- Needed: 600 a year, for the belt idlers of a small gantry robot.
- It carries a wheel on two ball bearings and clamps their inner rings on to a mounting face. All heights are from that face.
- Mount: an M5 thread, 6 mm deep, square to the face.
- Stack on the face: bearing 685 (bore 5, inner ring 6.9 outside, 5 wide), a 6.5 mm spacer with a 5.1 mm bore, and a second 685. Its top is at 16.5 mm.
- Load: the belt pulls sideways with up to 240 N, centred at 9.5 mm.
- Room: a carriage passes at 20 mm. Only the inner ring may be touched.
- It is fitted from above, where the wheel leaves an 11 mm opening.
- Dry, indoors.

The axle stands out from one face, so bending decides the steel. The weakest place is the thread's run-out, a neck of 4 mm just above the face. Even if the clamped rings gave no help, 240 N x 9.5 mm over its 6.28 mm³ would be 363 MPa, and tightening to 1,000 N adds 80 MPa. Mild steel would yield. Bar of 42CrMo4, bought quenched and tempered, yields at about 900 MPa in this size.

It is turned in one piece. The shank is 4.99 mm, a sliding fit in the bearings. It measures 22 mm under the head: 16.5 mm for the stack and 5.5 mm of thread, which stays inside the 6 mm hole.

The head is 6.8 mm across, so it presses on the inner ring alone. At 2.8 mm high it ends at 19.3 mm, 0.7 mm under the carriage. A 1 mm slot, milled across it, takes the screwdriver. Blackening protects it without building up on the fit.

CAD program (CadQuery, mm):

```python
"""Idler axle. Origin under the head; the end is M5."""

import cadquery as cq

SPACER_D = 6.8
AXLE_D, AXLE_L, AXLE_THREAD, AXLE_NECK, AXLE_HEAD, AXLE_SLOT = 4.99, 22, 5.5, (4, 1.5), 2.8, (1, 1.2)

neck = AXLE_THREAD - AXLE_L

AXLE = [
    (0, -AXLE_L),
    (1.9, -AXLE_L),
    (AXLE_D / 2, 0.6 - AXLE_L),
    (AXLE_D / 2, neck),
    (AXLE_NECK[0] / 2, neck),
    (AXLE_NECK[0] / 2, neck + AXLE_NECK[1]),
    (AXLE_D / 2, neck + AXLE_NECK[1]),
    (AXLE_D / 2, 0),
    (SPACER_D / 2, 0),
    (SPACER_D / 2, AXLE_HEAD),
    (0, AXLE_HEAD),
]

axle = cq.Workplane("XZ").polyline(AXLE).close().revolve(360, (0, 0), (0, 1))

# Screwdriver slot across the head
result = (
    axle.copyWorkplane(cq.Workplane("XY", origin=(0, 0, AXLE_HEAD)))
    .rect(2 * SPACER_D, AXLE_SLOT[0])
    .cutBlind(-AXLE_SLOT[1])
)
```
